Inside a robot joint's hollow motor shaft, something must carry the output's rotation up to an encoder and keep the cables off the spinning shaft.

Measure from the outer face of the output flange. The flange has a Ø34 bore, 19 mm deep, and your part is held there. The motor shaft around it has a Ø36 bore and turns at up to 2670 rpm. At 207 mm your part ends against the inner ring of a 30 × 37 × 4 bearing, whose outer ring turns with the shaft. The encoder's hub passes through that bearing and screws in, M30 × 1, 8 mm deep.

Through the middle run two 4 mm power cores and a bundle 5 mm across. They twist, so leave them all the room you can. There is no load but the hub's clamping. The number is 800 a year.

Length and bore matter most, strength hardly at all. A 209 mm tube turned from drawn 6061 tube gives the bore almost for nothing.

Outside it is Ø33.8, which leaves 1.1 mm all round to the spinning shaft. The bore is Ø29, so the wall is 2.4 mm. At the far end the bore opens to M30 × 1 for 10 mm, two more than the hub needs, and 1.9 mm of wall remains.

The tube is held by a press fit: over the flange's 19 mm its diameter is 0.08 mm larger than the bore. A 2 mm head, Ø37, stops it against the flange's outer face, so the encoder's height doesn't depend on the press.

A 1.2 mm chamfer on the far end leaves only a narrow face. That face supports the bearing's inner ring and stays clear of the outer one, which turns with the motor.

The model, in CadQuery:

```python
"""Shoulder cable tube. z = 0 is the axis of the joint's neck: the flange's outer face lies at z = -111, and the tube's far end, at the bearing, at z = 96."""

import cadquery as cq

LEAD = 0.5  # lead-in chamfer
COLLAR = 4  # from a drum's end to the next link
CARRIER_FLOOR = 3.5
TUBE_END = 18
TUBE_HEAD = 2
HUB_THREAD = 8

end = -108
mouth = 9
bearing_width = 26
cup_length = 64
deck = 15
stator_length = 66
tube_r = 17
tube_bore_r = 14.5
tube_ball = (15, 18.5, 4)  # the cable tube's bearing: inner and outer radius, width
press = 0.04  # on the radius of the brake collar's and the cable tube's seats

bearing_z = end + mouth
cup_z = bearing_z + bearing_width
gear_top = cup_z + cup_length
flange_z = end - COLLAR + 1
deck_top = gear_top + deck
stator_z = deck_top + CARRIER_FLOOR + 0.5
plate_z = stator_z + stator_length + 2

head, seat_end, top, r = flange_z - TUBE_HEAD, bearing_z + 7, plate_z + TUBE_END, tube_r - 0.1
head_r = tube_r + 1.5
seat_r = tube_r + press
end_chamfer = r - tube_ball[0] - 0.7
hub_z = top - HUB_THREAD - 2

result = (
    cq.Workplane("XZ")
    .polyline([
        (tube_bore_r, head + LEAD),
        (tube_bore_r + LEAD, head),
        (head_r - 0.3, head),
        (head_r, head + 0.3),
        (head_r, flange_z),
        (seat_r, flange_z),
        (seat_r, seat_end),
        (r, seat_end + 1),
        (r, top - end_chamfer),
        (r - end_chamfer, top),
        (tube_ball[0], top),
        (tube_ball[0], hub_z),
        (tube_bore_r, hub_z),
    ])
    .close()
    .revolve(360, (0, 0, 0), (0, 1, 0))
)
```
